- A fixed axle for a driven hub wheel on a serving robot; wheel and rotor turn round it.
- Datum: the wheel's middle plane, outward positive.
- Two 6002 bearings (15 x 32 x 9) at 8 to 17 mm and -8 to -17 mm. They slide on. A spring washer 1 mm high when fitted sits behind the outer one.
- Stator hub: 17 mm bore with a flat 7.62 mm from the axis, between 2 and 7 mm, pressed on from outside.
- A shaft seal for 15 mm runs at -18 to -25 mm.
- Support arm: half-round 15 H7 seat, 19.05 mm wide, centred at -54 mm. A cap presses from below and must stop rotation.
- Five motor leads of 1.8 mm pass from inside the wheel to the arm's inner side. A flanged nylon sleeve for an 8 mm hole, 6.9 mm inside, lines each mouth of their passage.
- Load: 155 N at the datum, three times that in shocks; 12 N m peak torque.
- 4,000 a year.

Bearings, seal and arm all want 15 mm, so most of the axle is one ground diameter of 14.99 mm, on which the bearings slide. A 20 mm collar from -8 to 2 mm locates the inner bearing and the stator. The stator's seat is 17.03 mm, a light press, with a flat that carries torque.

At the clamped end a flat 6 mm from the axis gives the cap a face to bear on and stops rotation. The leads use an 8 mm bore from that end, which meets an 8 mm cross hole in the collar, where the section is thickest.

Bending is worst at the arm's outer face, 44.5 mm from the load. There 465 N gives 20.7 N m on 265 mm³, or 78 MPa, which C45 carries.

The axle is turned from both ends and bored, then milled and drilled. All three seats are ground in one holding, between centres, so they run true to each other. A plain outer end and a sharp bore mouth would give the centres nothing to run in, so the outer end has a 60° centre hole 5.3 mm across, and the bore's mouth a 60° chamfer to 9 mm, which the sleeve's 9.6 mm flange still covers.

CAD program (build123d, mm):

```python
"""Axle."""

from build123d import *

TRACK = 360
BEARING_BORE = 15
BEARING_W = 9
BEARING_AT = 8
AXLE_COLLAR_D, AXLE_SEAT_D, AXLE_SEAT_AT = 20, 17, 2
AXLE_BORE, AXLE_FLAT = 8, 6
CENTRE_D, CENTRE_PILOT_D, CENTRE_L, MOUTH_D = 5.3, 2.5, 5.5, 9  # 60 degree centres for grinding, in the outer end and at the bore's mouth
AXLE_EXIT_AT = -3
STATOR_PRESS = 0.03
SLIDE = 0.01  # play of the bearings on the axle, g6
WAVE_H = 1
SWING_X = 126
SWING_T = 19.05
UP = (Align.CENTER, Align.CENTER, Align.MIN)
DOWN = (Align.CENTER, Align.CENTER, Align.MAX)


def facing(point, way):
    """A place at the point, with its z along the way."""
    return Plane(point, z_dir=way).location


def outline(plane, *corners):
    """A closed outline through corners (u, v); a third number rounds that corner."""
    with BuildSketch(plane) as sketch:
        Polygon(*(corner[:2] for corner in corners), align=None)
        for u, v, *radius in corners:
            if radius and radius[0]:
                fillet(sketch.vertices().sort_by_distance((u, v, 0))[0], radius[0])
    return sketch.sketch


def bores(places, d, depth):
    """Plain holes that go in against the z of each place."""
    with BuildPart() as holes:
        with Locations(*places):
            Cylinder(d / 2, depth, align=DOWN)
    return holes.part


AXLE_END = SWING_X - SWING_T / 2 - TRACK / 2
AXLE_TIP, AXLE_SHOULDER = BEARING_AT + BEARING_W, BEARING_AT - WAVE_H
AXLE_BORE_L, STATOR_FLAT = AXLE_SEAT_AT - AXLE_END, 7.6


def axle_profile():
    """Radius and z of the axle's outside, from its clamped end."""
    seat, collar, core = (BEARING_BORE - SLIDE) / 2, AXLE_COLLAR_D / 2, (AXLE_SEAT_D + STATOR_PRESS) / 2
    return [(seat - 0.8, AXLE_END), (seat, AXLE_END + 0.8), (seat, -BEARING_AT), (collar, -BEARING_AT), (collar, AXLE_SEAT_AT), (core, AXLE_SEAT_AT), (core, AXLE_SHOULDER - 0.4), (core - 0.4, AXLE_SHOULDER), (seat, AXLE_SHOULDER), (seat, AXLE_TIP - 0.5), (seat - 0.5, AXLE_TIP)]


with BuildPart() as axle:
    revolve(outline(Plane.XZ, (0, AXLE_END), *axle_profile(), (0, AXLE_TIP)), Axis.Z)
    with Locations(facing((0, 0, AXLE_END), (0, 0, -1))):  # the leads leave through the bore and the cross hole
        CounterSinkHole(AXLE_BORE / 2, MOUTH_D / 2, AXLE_BORE_L, 60)
    with Locations((0, 0, AXLE_TIP)):  # centre hole
        CounterSinkHole(CENTRE_PILOT_D / 2, CENTRE_D / 2, CENTRE_L, 60)
    add(bores([facing((AXLE_COLLAR_D / 2, 0, AXLE_EXIT_AT), (1, 0, 0))], AXLE_BORE, AXLE_COLLAR_D / 2), mode=Mode.SUBTRACT)
    with Locations((0, -AXLE_FLAT - 2, AXLE_END)):  # flat for the cap
        Box(AXLE_COLLAR_D, 4, SWING_T, align=UP, mode=Mode.SUBTRACT)
    with Locations((STATOR_FLAT + 2, 0, AXLE_SEAT_AT)):  # flat for the stator
        Box(4, AXLE_COLLAR_D, AXLE_SHOULDER - AXLE_SEAT_AT, align=UP, mode=Mode.SUBTRACT)

result = axle.part
```
